Design one link of a robot's track; 53 equal links make a loop, and we need 212,000 a year. Pitch is 8 mm and the joints are 1 mm steel pins, 42 mm long, entered from the outer edge, with a knurled 1.15 mm head over the last 2.5 mm.

Positions across are from the link's inner edge, depths inward from the pin line.

- Sprocket: two toothed discs at 0.6 to 2.6 and 30.6 to 32.6 mm, 20 teeth with tips at 26.8 mm radius, pins on a 25.57 mm radius, tooth gaps down to 23.0 mm radius with 2 mm root rounds.
- Free wheels: two discs at 6.1 to 8.1 and 25.1 to 27.1 mm, whose rims touch the link 1.75 mm deep. Between them 12 mm of depth is free.

Joints bend 18 degrees on the wheels. Pull reaches 36 N. Turning on the spot pushes the track sideways with 12 N at a wheel, and it must stay on. It needs grip on indoor floors. Width limit: 55 mm.

This volume calls for moulding, and PA6 is tough and slides well on steel pins. The mould parts on the pin line. Walls have 1 degree of draft, and core pins from both edges form the holes.

Four tongues interleave with the next link's knuckles, 0.2 mm apart. The knuckles' hole is 1.1 mm, to grip the pin's head. The tongues' hole is 1.2 mm, to turn freely, and is set back by 0.1 mm so that a taut track keeps its 8 mm pitch.

The sole is 1.75 mm deep, where the wheels run. In the two tooth lanes the knuckle hangs 0.7 mm lower, to seat in the sprocket. The outer lane is a 3.6 mm window, 0.8 mm clear of the tooth at each side, with chamfers that steer it in when the track is pushed aside.

Two horns, 6 mm high, run 0.3 mm inside the wheel discs and hold the track on. A grouser 3.9 mm high is there for grip, which is to be tested on smooth floors. The link is 44.6 mm wide.

The part in FreeCAD (millimetres):

```python
"""Track link: x from the tongues' pin to the grouser's pin, y from the inner edge, z from the pin line toward the ground, so depths inward are negative."""

import FreeCAD as App
import Part
from FreeCAD import Vector
from math import cos, radians, sin, sqrt, tan

PITCH = 8
LINK_W = 44.6
KNUCKLE_R = 1.75
HINGE_GAP = 0.2
SOLE_Z = -KNUCKLE_R  # the face that the wheels run on
BELLY = 0.7  # the two knuckles that seat in the sprocket hang below the sole
WEB_Y = (3.2, 40)
DRAFT, SHUT_OFF = 1, 3  # degrees, from the parting on the plane of the pins: on walls, and where steel shuts on steel
TOOTH_LEAD = (0.5, 1)  # across and up: the chamfer that steers a tooth past the web when a turn pushes the track aside
RIB_Z, RIB_T = 1.7, 0.8
RUNG_X, RUNG_Z = 3.1, 1.1
TONGUES = ((4.1, 7.9), (12.6, 18.4), (23.5, 27.6), (34.3, 38.8))
GROUSER_Z, GROUSER_TOP, GROUSER_L = 3.9, 2, 42.5
GROUSER_INNER_R, GROUSER_OUTER_L, GROUSER_END_Z = 2.5, 5, 0.8
NOTCH_Y, NOTCH_W, NOTCH_DEEP = (10.6, 21.2, 31.4), 2.3, 0.6
MARK_D, MARK_DEEP = 1.4, 0.15  # the round mould mark in the middle notch
WINDOW_Y = (29.8, 33.4)
BAR_X, BAR_W, BAR_Y, BAR_Z = 3.8, 1.2, (27.6, 34.4), (1.8, 2.7)
TAB_L, TAB_Z, TAB_POCKETS = 3.8, 0.5, ((40.2, 41.6), (42.4, 43.8))
HORN_Y, HORN_H, HORN_BASE, HORN_TIP_R, HORN_T, HORN_LEAN = (9.4, 23.8), 6, 3.8, 1.2, 2, 3
PIN_D = 1
PIN_HOLE = 1.1
TONGUE_HOLE = 1.2
PIN_LEAD_IN = 0.3  # the chamfer at the mouth of the outer knuckle
TAKE_UP = (TONGUE_HOLE - PIN_D) / 2  # the tongues' hole is set back by its play, which a taut track would add to every pitch


def polar(r, angle):
    return r * cos(radians(angle)), r * sin(radians(angle))


HINGE_R = KNUCKLE_R + HINGE_GAP
WEB_X = (HINGE_R, PITCH - HINGE_R)
ROOT_X = PITCH - GROUSER_TOP / 2  # web and ribs end inside the grouser
POCKETS = [(a - HINGE_GAP, b + HINGE_GAP) for a, b in TONGUES]  # where the next link's tongues lie under the grouser
LANES = ((-1, WEB_Y[0]), WINDOW_Y)  # where the teeth of the inner and the outer sprocket disc come through
LEAN = tan(radians(DRAFT))


def oblong(x, y):
    return (x[0], y[0]), (x[1], y[0]), (x[1], y[1]), (x[0], y[1])


def polygon(points):
    return Part.Face(Part.makePolygon(points + points[:1]))


def crosswise(outline):
    """A prism along x, longer than the link both ways, from an outline in y and z."""
    return polygon([Vector(-2 * PITCH, y, z) for y, z in outline]).extrude(Vector(4 * PITCH, 0, 0))


def side_profile(outline, crown):
    """A face at y = 0 from an outline in x and z, closed by an arc through the crown."""
    points = [Vector(x, 0, z) for x, z in outline]
    arc = Part.Arc(points[-1], Vector(crown[0], 0, crown[1]), points[0])
    return Part.Face(Part.Wire([*Part.makePolygon(points).Edges, arc.toShape()]))


def tangent_arc(start, tangent, end):
    """An arc that leaves its start along a unit tangent."""
    chord = end - start
    turn = tangent + Vector(chord).normalize()
    return Part.Arc(start, start + turn * (chord.Length / turn.Length ** 2), end).toShape()


def drafted(outline, height, angle=DRAFT):
    """A block on the parting plane that tapers away from it, up or down; its outline runs counterclockwise."""
    inset = abs(height) * tan(radians(angle))
    base = [Vector(x, y, 0) for x, y in outline]
    sides = [(q - p).normalize() for p, q in zip(base, base[1:] + base[:1])]
    inward = [Vector(-s.y, s.x, 0) for s in sides]
    end = [p + (m + n) * (inset / (1 + m.dot(n))) + Vector(0, 0, height)
           for p, m, n in zip(base, inward[-1:] + inward[:-1], inward)]
    faces = [polygon(base), polygon(end)]
    for i in range(len(base)):
        faces.append(polygon([base[i - 1], base[i], end[i], end[i - 1]]))
    return Part.makeSolid(Part.makeShell(faces))


def slice_of(profile, a, b):
    """A side profile from y = a to b, both ends drafted from the parting plane."""
    back = PITCH * LEAN
    piece = profile.translated(Vector(0, a, 0)).extrude(Vector(0, b - a, 0))
    return piece.common(crosswise([(a, 0), (a + back, -PITCH), (b - back, -PITCH), (b, 0), (b - back, PITCH), (a + back, PITCH)]))


def belly_profile():
    """The underside of a knuckle that seats in the sprocket: a smaller round below the knuckle's own."""
    drop = BELLY / (1 - sin(radians(SHUT_OFF)))
    (x0, z0), (x1, z1) = polar(KNUCKLE_R, SHUT_OFF), polar(KNUCKLE_R + BELLY - drop, SHUT_OFF)
    return side_profile([(PITCH - x1, -z1 - drop), (PITCH - x0, -z0), (PITCH + x0, -z0), (PITCH + x1, -z1 - drop)],
                        (PITCH, -KNUCKLE_R - BELLY))


def grouser():
    """A bar with leaning flanks on a half round, rounded at both ends and notched on top."""
    profile = side_profile([(PITCH - KNUCKLE_R, 0), (PITCH - GROUSER_TOP / 2, GROUSER_Z),
                            (PITCH + GROUSER_TOP / 2, GROUSER_Z), (PITCH + KNUCKLE_R, 0)], (PITCH, -KNUCKLE_R))
    bar = profile.extrude(Vector(0, GROUSER_L, 0))

    inner = GROUSER_Z - GROUSER_INNER_R
    end = [Vector(0, y, z) for y, z in (
        (inner * LEAN, inner), (0, 0), (PITCH * LEAN, -PITCH), (GROUSER_L - PITCH * LEAN, -PITCH), (GROUSER_L, 0),
        (GROUSER_L - GROUSER_END_Z * LEAN, GROUSER_END_Z))]
    top = Vector(0, GROUSER_INNER_R, GROUSER_Z), Vector(0, GROUSER_L - GROUSER_OUTER_L, GROUSER_Z)
    outline = Part.Wire([
        *Part.makePolygon(end).Edges,
        tangent_arc(top[1], Vector(0, 1, 0), end[-1]),
        Part.LineSegment(top[1], top[0]).toShape(),
        tangent_arc(end[0], Vector(0, sin(radians(DRAFT)), cos(radians(DRAFT))), top[0]),
    ])
    bar = bar.common(Part.Face(outline).extrude(Vector(2 * PITCH, 0, 0)))

    wide = (NOTCH_W + 1) / 2
    narrow = wide - 2 * NOTCH_DEEP / tan(radians(65))
    low, high = GROUSER_Z - NOTCH_DEEP, GROUSER_Z + NOTCH_DEEP
    for y in NOTCH_Y:
        bar = bar.cut(crosswise([(y - narrow, low), (y + narrow, low), (y + wide, high), (y - wide, high)]))
    return bar.cut(Part.makeCone(MARK_D / 2 - MARK_DEEP, MARK_D / 2, MARK_DEEP, Vector(PITCH, NOTCH_Y[1], low - MARK_DEEP)))


def window_bar():
    return drafted(oblong((BAR_X - BAR_W / 2, BAR_X + BAR_W / 2), BAR_Y), BAR_Z[1], SHUT_OFF)


def guide_horn():
    """Hangs from z = 0, tapered both ways."""
    profile = side_profile([(-HORN_TIP_R, 1 - HORN_H), (-HORN_BASE / 2, 0), (HORN_BASE / 2, 0), (HORN_TIP_R, 1 - HORN_H)],
                           (0, -HORN_H))
    horn = profile.translated(Vector(0, -HORN_T, 0)).extrude(Vector(0, 2 * HORN_T, 0))
    low = -(HORN_H + 1)
    wide = HORN_T / 2
    narrow = wide + low * tan(radians(HORN_LEAN))
    return horn.common(crosswise([(-narrow, low), (narrow, low), (wide, 0), (-wide, 0)]))


horn, bar, belly = guide_horn(), grouser(), belly_profile()
tongue = side_profile([(0, SOLE_Z), (HINGE_R + RIB_T / 4, SOLE_Z), (HINGE_R + RIB_T / 4, RIB_Z),
                       (sqrt(KNUCKLE_R ** 2 - RIB_Z ** 2), RIB_Z)], (-KNUCKLE_R, 0))
root = slice_of(belly, 0, WEB_Y[1]).common(Part.makeBox(PITCH, LINK_W, PITCH, Vector(0, 0, SOLE_Z)))

# the web and the bar across its window, less a lane for each row of teeth
link = drafted(oblong((WEB_X[0], ROOT_X), (0, WEB_Y[1])), SOLE_Z)
link = link.fuse(window_bar()).removeSplitter()
wide, high = TOOTH_LEAD
side = [(wide, SOLE_Z), (-(SOLE_Z + high) * LEAN, SOLE_Z + high), (-BAR_Z[0] * LEAN, BAR_Z[0])]
for a, b in LANES:
    link = link.cut(crosswise([(b + y, z) for y, z in side] + [(a - y, z) for y, z in side[::-1]]))

# the grouser on its row of knuckles, with a belly in each lane and a pocket for each tongue of the next link
link = link.fuse(bar).removeSplitter()
link = link.fuse(root).removeSplitter()
for a, b in ((0, WEB_Y[0] - HINGE_GAP), (WINDOW_Y[0] + HINGE_GAP, WINDOW_Y[1] - HINGE_GAP)):
    link = link.fuse(slice_of(belly, a, b)).removeSplitter()
flare = PITCH * LEAN
for a, b in POCKETS:
    pocket = drafted(oblong((WEB_X[1] - flare, 2 * PITCH), (a - flare, b + flare)), PITCH + HINGE_R)
    link = link.cut(pocket.translated(Vector(0, 0, -PITCH)))

# four tongues, each with two flared ribs that run back into the grouser
for (a, b), (c, d) in zip(TONGUES, POCKETS):
    link = link.fuse(slice_of(tongue, a, b)).removeSplitter()
    left = max(c - RIB_T, *[lane[1] for lane in LANES if lane[1] < c])
    nose, back = HINGE_R - RIB_T / 2, HINGE_R + RIB_T / 2
    ribs = drafted([(nose, a + 0.1), (WEB_X[1], left), (ROOT_X, left), (ROOT_X, c), (WEB_X[1], c), (back, a + RIB_T),
                    (back, b - RIB_T), (WEB_X[1], d), (ROOT_X, d), (ROOT_X, d + RIB_T), (WEB_X[1], d + RIB_T), (nose, b - 0.1)], RIB_Z)
    link = link.fuse(ribs).removeSplitter()
for (_, a), (b, _) in zip(TONGUES[:2], TONGUES[1:3]):
    link = link.fuse(drafted(oblong((RUNG_X - RIB_T / 2, RUNG_X + RIB_T / 2), (a, b)), RUNG_Z)).removeSplitter()

# the tab on the outer edge
tab = ((PITCH - TAB_L) / 2, (PITCH + TAB_L) / 2)
link = link.fuse(drafted(oblong(tab, (POCKETS[-1][1], LINK_W)), SOLE_Z)).removeSplitter()
link = link.fuse(drafted([(tab[0], TONGUES[-1][1] - 0.1), (tab[1], POCKETS[-1][1] + 0.1), (tab[1], LINK_W), (tab[0], LINK_W)],
                         TAB_Z)).removeSplitter()
for y in TAB_POCKETS:
    link = link.cut(drafted(oblong((tab[0] + RIB_T, tab[1] - RIB_T), y), -TAB_Z).translated(Vector(0, 0, TAB_Z)))

# two guide horns, which run between the discs of the free wheels
for y in HORN_Y:
    link = link.fuse(horn.translated(Vector(PITCH / 2, y, SOLE_Z))).removeSplitter()

# the pin holes; the pin goes in from the outer edge
link = link.cut(Part.makeCylinder(TONGUE_HOLE / 2, LINK_W, Vector(TAKE_UP, 0, 0), Vector(0, 1, 0)))
mouth, inward = Vector(PITCH, GROUSER_L, 0), Vector(0, -1, 0)
link = link.cut(Part.makeCylinder(PIN_HOLE / 2, LINK_W, mouth, inward))
link = link.cut(Part.makeCone(PIN_HOLE / 2 + PIN_LEAD_IN, PIN_HOLE / 2, PIN_LEAD_IN, mouth, inward))

result = link.removeSplitter()
Part.show(result)
```
